In a gripper with two opposed pistons, this is the upper one. It slides on the lower piston's 13.9 mm anodised rod and lifts a steel yoke plate, 2.5 mm thick with an 18 mm bore, against the finger rollers. Heights are from the gripper's base: the hard-anodised 25 mm bore (24.975 mm coated) runs up to z 37.1 mm, with a relief up to z 25.8 mm where air enters at z 23.5 mm. Open, the piston rests at z 23.44 mm on a washer 19 mm across, and the plate's top is at z 45.42 mm; closing lifts both by 3 mm. At 0.7 MPa the air pushes up with 236 N. No air may pass along rod or bore, and the plate must stay square to the axis. Build 3,000 a year, greased for life.

All its working surfaces are round and share one axis, so it is turned in one chucking from 6061-T6 and hard anodised. It is 24.88 mm across before the coat, for 0.07 mm of play in the bore.

The length of 21.98 mm spans washer to plate top. The plate presses onto an 18.04 mm spigot and seats on the shoulder below, which keeps it square and takes the load. Inside the spigot the bore opens to 14.3 mm for 5 mm, so the press fit can't squeeze the rod.

A 21 mm nose, 1.5 mm high, leaves a ring of space in front of the airway when the piston is down. The outer O-ring's groove starts 2.8 mm up, so the seal stays above the relief. A second groove inside holds the rod's O-ring. Both rings are 2 mm thick and squeezed by 12.5%, little enough to slide freely.

The part in build123d (millimetres):

```python
"""Piston A, the upper one. Here z = 0 is its underside, 23.44 mm above the gripper's base when open."""

from math import radians, tan
from build123d import *

EDGE = 0.3  # chamfer on turned pieces
BORE = 25
PIVOT_X = 12.5
PIVOT_Z = 55.5
RECESS_DEPTH = 1.5
OPEN_ANGLE, SHUT_ANGLE = 15, -5
ROLLER_X, ROLLER_Z = 9, -4.4
SIDE_ROLLER_D = 7
PISTON_SEAL = (21, 2, 21.5, 2.65)
ROD_SEAL = (14, 2, 17.4, 2.65)
CAP_H = 4.3
CLIP_T = 1.2
PISTON_D = BORE - 0.12  # 0.07 of play once both are hard anodised
ROD_BORE = 14
B_H = 9
BUMPER_H = 1.5
A_NOSE_D, A_NOSE_H = 21, 1.5  # keeps the closing airway open
A_SEAL_Z, ROD_SEAL_Z = 2.8, 6.5
YOKE_T = 2.5
YOKE_BORE = 18
SPIGOT_D = YOKE_BORE + 0.04
A_RELIEF_D, A_RELIEF_DEPTH = 14.3, 5  # the pressed spigot shrinks clear of the rod


def pin_height(angle):
    """Height of the centre pin with the fingers at that angle."""
    return PIVOT_Z + PIVOT_X * tan(radians(angle))


def roller_place(angle):
    """x and z of the right side roller with the fingers at that angle."""
    place = Vector(ROLLER_X, ROLLER_Z).rotate(Axis.Z, -angle)
    return PIVOT_X + place.X, PIVOT_Z + place.Y


PIN_Z = pin_height(OPEN_ANGLE)
STROKE_B = PIN_Z - pin_height(SHUT_ANGLE)
SIDE_X, SIDE_Z = roller_place(OPEN_ANGLE)
CAP_Z = RECESS_DEPTH + CLIP_T
STUD_NECK_TOP = CAP_H + BUMPER_H
B_Z = CAP_Z + STUD_NECK_TOP + STROKE_B
A_Z = B_Z + B_H + BUMPER_H
A_L = SIDE_Z - SIDE_ROLLER_D / 2 - A_Z
A_SHOULDER = A_L - YOKE_T


def half_section(outline):
    """The sketch to revolve about z, from (diameter, z) corners."""
    with BuildSketch(Plane.XZ) as section:
        with BuildLine():
            Polyline([(d / 2, z) for d, z in outline], close=True)
        make_face()
    return section.sketch


def gland(seal, face_d, z):
    """Corners of an O-ring's groove in a face of that diameter, from z upward."""
    floor_d, width = seal[2:]
    return [(face_d, z), (floor_d, z), (floor_d, z + width), (face_d, z + width)]


with BuildPart() as piston:
    revolve(half_section([
        (ROD_BORE + 2 * EDGE, 0), (A_NOSE_D, 0), (A_NOSE_D, A_NOSE_H),
        (PISTON_D - 2 * EDGE, A_NOSE_H), (PISTON_D, A_NOSE_H + EDGE), *gland(PISTON_SEAL, PISTON_D, A_SEAL_Z),
        (PISTON_D, A_SHOULDER - EDGE), (PISTON_D - 2 * EDGE, A_SHOULDER),
        (SPIGOT_D, A_SHOULDER), (SPIGOT_D, A_L - EDGE), (SPIGOT_D - 2 * EDGE, A_L),
        (A_RELIEF_D + 2 * EDGE, A_L), (A_RELIEF_D, A_L - EDGE), (A_RELIEF_D, A_L - A_RELIEF_DEPTH),
        (ROD_BORE, A_L - A_RELIEF_DEPTH - EDGE), *reversed(gland(ROD_SEAL, ROD_BORE, ROD_SEAL_Z)), (ROD_BORE, EDGE),
    ]), Axis.Z)

result = piston.part
```
